An axle is pushed into a robot's upper arm through a round opening in its left wall. This part closes the opening and carries the axle's end.
- Opening: 108 mm bore through the wall, which is 15 mm thick there and 20 at the bore's lower edge, with four M5 threads on a 123 mm circle in the face around it. That face is the datum.
- Axle: 35.96 mm, ending 2 mm inside the datum, on the bore's centre line.
- The axle's end presses sideways with up to 7 kN, in any direction. It doesn't turn in its seat.
- A levelling rod swings past, 50 mm inside the datum.
- It comes off whenever the axle is drawn. Painted arm, dusty bakery, 300 a year.

The 7 kN have to pass from the axle to the wall without loading the small screws. So the part is a plug: 107.96 mm across and 16 mm long, which fills the bore and stands 1 mm past the wall where that is thinnest, with a blind 36 mm seat in its middle. The axle bears on 14 mm of it, which makes 7,000 / (36 × 14) = 14 MPa, easy for 6061-T6.

The seat's floor lies 1 mm behind the axle's end, so the cap always comes to rest on its flange and never on the axle. The flange is 136 mm across and 4 thick, and four M5 only keep it there.

It is turned from bar. Pilot and seat are cut in one chucking, because any error between them would push the axle out of line. The closed floor keeps the dust out, with no separate lid.

With four plain holes alone, the cap would have nothing to draw it off by: the plug has only 0.04 mm of play, and the flange lies flat on the arm. So two M5 threads go through the flange, opposite each other on the 123 mm circle and midway between the holes, and two of its own screws push it off the arm's face there. At 16 mm long they lift it 12, and the last 4 go by hand. The threads end on that face, so they let no dust into the arm.

CAD program (build123d, mm):

```python
"""Elbow cap."""

import math
from collections import namedtuple
from functools import cache
from build123d import *

STOCK = 3  # on cast faces that are machined
LEAD = 0.6  # lead-in chamfers
SEAL_LEAD = 15  # degrees, where a lip seal is pushed on
PLAY = 0.04  # off the shaft, in pilots and slip fits
POINT = 0.3  # height of a drill's point, in diameters
PITCH = {4: 0.7, 5: 0.8, 6: 1, 8: 1.25, 10: 1.5, 12: 1.75, 16: 2, 20: 2.5}
TAP_DRILL = {4: 3.3, 5: 4.2, 6: 5, 8: 6.8, 10: 8.5, 12: 10.2, 16: 14}
CLEAR = {4: 4.5, 5: 5.5, 6: 6.6, 8: 9, 10: 11, 12: 13.5, 16: 17.5}
UP = (0, 0, 1)
CUT = Mode.SUBTRACT


def polar(length, angle):
    return length * math.cos(math.radians(angle)), length * math.sin(math.radians(angle))


def ring(at, radius, angles, start=0):
    """Places on a circle: so many evenly spaced, or at the angles given."""
    angles = [start + 360 * k / angles for k in range(angles)] if isinstance(angles, int) else angles
    return [at * Pos(*polar(radius, a)) for a in angles]


def lifted(places, height, frame=Location()):
    return [frame * at * Pos(0, 0, height) for at in places]


def rounded_wire(points, radii):
    """A closed polygon with a radius at each corner."""
    corners = []
    for before, p, after, r in zip(points[-1:] + points[:-1], points, points[1:] + points[:1], radii):
        a, b = (before - p).normalized(), (after - p).normalized()
        half = math.radians(a.get_angle(b)) / 2
        corners.append((p + a * (r / math.tan(half)), p + (a + b).normalized() * (r / math.sin(half) - r), p + b * (r / math.tan(half))) if r else (p,))
    edges = []
    for corner, following in zip(corners, corners[1:] + corners[:1]):
        if len(corner) == 3:
            edges.append(Edge.make_three_point_arc(*corner))
        edges.append(Edge.make_line(corner[-1], following[0]))
    return Wire(edges)


def outline(corners, radius=0):
    """A sketch from corners (u, v) or (u, v, radius), anticlockwise."""
    return Face(rounded_wire([Vector(*c[:2]) for c in corners], [c[2] if len(c) > 2 else radius for c in corners]))


def oblong(u0, u1, v0, v1, radius=0):
    return outline([(u0, v0), (u1, v0), (u1, v1), (u0, v1)], radius)


def panel(width, height, radius=0):
    return oblong(-width / 2, width / 2, -height / 2, height / 2, radius)


def disc(d, u=0, v=0):
    return Face(Wire.make_circle(d / 2, Plane((u, v, 0))))


def prism(sketch, z0, z1, at=Location(), edge=0, crown=0, taper=0, mode=Mode.ADD):
    """Extrudes a sketch along the z of a place; edge rounds both ends, crown the upper one."""
    with BuildPart() as feature:
        extrude(Pos(0, 0, z0) * sketch, z1 - z0, dir=UP, taper=taper)
        ends = feature.faces().filter_by(Plane.XY).sort_by(Axis.Z)
        if edge or crown:
            fillet(ends[-1].edges() + (ends[0].edges() if edge else []), edge or crown)
    add(at * feature.part, mode=mode)


Turned = namedtuple("Turned", "start outside inside cone", defaults=[(), 0])  # steps (diameter, up to z), from z = start; cone: length of a seal's lead at the far end


def contour(start, steps, side, cone=0):
    """The (radius, z) line of the outside (side 1) or the bore (side -1), with a lead-in on each edge."""
    line = []
    for k, (d, end) in enumerate(steps):
        r, begin = d / 2, steps[k - 1][1] if k else start
        free = [d > 0 and (not 0 <= j < len(steps) or (d - steps[j][0]) * side > 0) for j in (k - 1, k + 1)]
        line += [(r - side * LEAD, begin), (r, begin + LEAD)] if free[0] else [(r, begin)]
        line += [(r, end - LEAD), (r - side * LEAD, end)] if free[1] else [(r, end)]
    if cone:
        line[-2:] = [(r, end - cone), (r - cone * math.tan(math.radians(SEAL_LEAD)), end)]
    return line


def turn(shape, at=Location(), mode=Mode.ADD):
    inside = shape.inside or [(0, shape.outside[-1][1])]
    spin(contour(shape.start, shape.outside, 1, shape.cone) + contour(shape.start, inside, -1)[::-1], at, mode)


def spin(corners, at=Location(), mode=Mode.ADD):
    """Revolves (radius, z) corners about the z of a place."""
    with BuildPart() as feature:
        revolve(Plane.XZ * outline(corners), Axis.Z)
    add(at * feature.part, mode=mode)


Cut = namedtuple("Cut", "kind at d depth over inner length", defaults=[0, 0, 0])


def drilled(places, d, depth, over=0):
    return [Cut("drill", at, d, depth, over) for at in places]


def tapped(places, size, depth, over=0):
    return [Cut("tap", at, size, depth, over) for at in places]


def pilot_hole(cut):
    """Diameter and full depth of the drill that makes or starts a hole."""
    if cut.kind == "tap":
        return TAP_DRILL[cut.d], cut.depth + 2 * PITCH[cut.d]
    return (cut.d - 0.2, cut.depth + 0.5) if cut.kind == "ream" else (cut.d, cut.depth)


@cache
def swept(cut):
    """The room that one feature takes out."""
    r, top = cut.d / 2, cut.over + 0.3
    with BuildPart() as room:
        if cut.kind == "flat":
            prism(panel(cut.length, cut.d, 10), 0, cut.over)
        elif cut.kind == "ledge":
            prism(oblong(-r, r, 0, STOCK + 1), 0, cut.over)
        elif cut.kind == "sink":
            prism(disc(cut.d), -cut.depth, cut.over)
        elif cut.kind == "undercut":
            prism(disc(cut.d), -cut.depth, cut.length - cut.depth)
        elif cut.kind == "groove":
            prism(disc(cut.d) - disc(cut.inner), -cut.depth, 0)
        elif cut.kind == "spigot":
            spin([(cut.inner / 2, -cut.depth), (r, -cut.depth), (r, 0), (cut.inner / 2 - LEAD, 0), (cut.inner / 2, -LEAD)])
        elif cut.kind == "bore":
            spin([(0, -cut.depth), (r, -cut.depth), (r, -LEAD), (r + LEAD, 0), (0, 0)])
        else:
            d, depth = pilot_hole(cut)
            step = [(d / 2, -cut.depth), (r, -cut.depth)] if d < cut.d else []
            spin([(0, -depth - POINT * d), (d / 2, -depth), *step, (r, top), (0, top)])
    return room.part.solid()


def machine(cuts):
    """Takes out faces and seats, then grooves and holes."""
    for kinds in (("flat", "ledge", "sink", "spigot", "bore"), ("undercut", "groove", "drill", "ream", "tap")):
        rooms = [c.at * swept(c._replace(at=None)) for c in cuts if c.kind in kinds]
        if rooms:
            add(rooms, mode=CUT)


HERE = Location()
AXLE_END = 36  # rests in the elbow cap, so that both walls of the upper arm carry the axle
ACCESS_D = 108
ACCESS_CAP_D = 136
ELBOW_CAP = Turned(-16, [(ACCESS_D - PLAY, 0), (ACCESS_CAP_D, 4)], [(AXLE_END, -1), (0, 4)])
ACCESS_SCREWS = ring(HERE, 61.5, 4, 45)
JACK_SCREWS = ring(HERE, 61.5, 2)  # threads midway between the holes, where two of the cap's own screws push it off the arm
ELBOW_CAP_CUTS = [*drilled(lifted(ACCESS_SCREWS, ELBOW_CAP.outside[-1][1]), CLEAR[5], 5), *tapped(lifted(JACK_SCREWS, ELBOW_CAP.outside[-1][1]), 5, 5)]

with BuildPart() as cap:
    turn(ELBOW_CAP)
    machine(ELBOW_CAP_CUTS)

result = cap.part
```
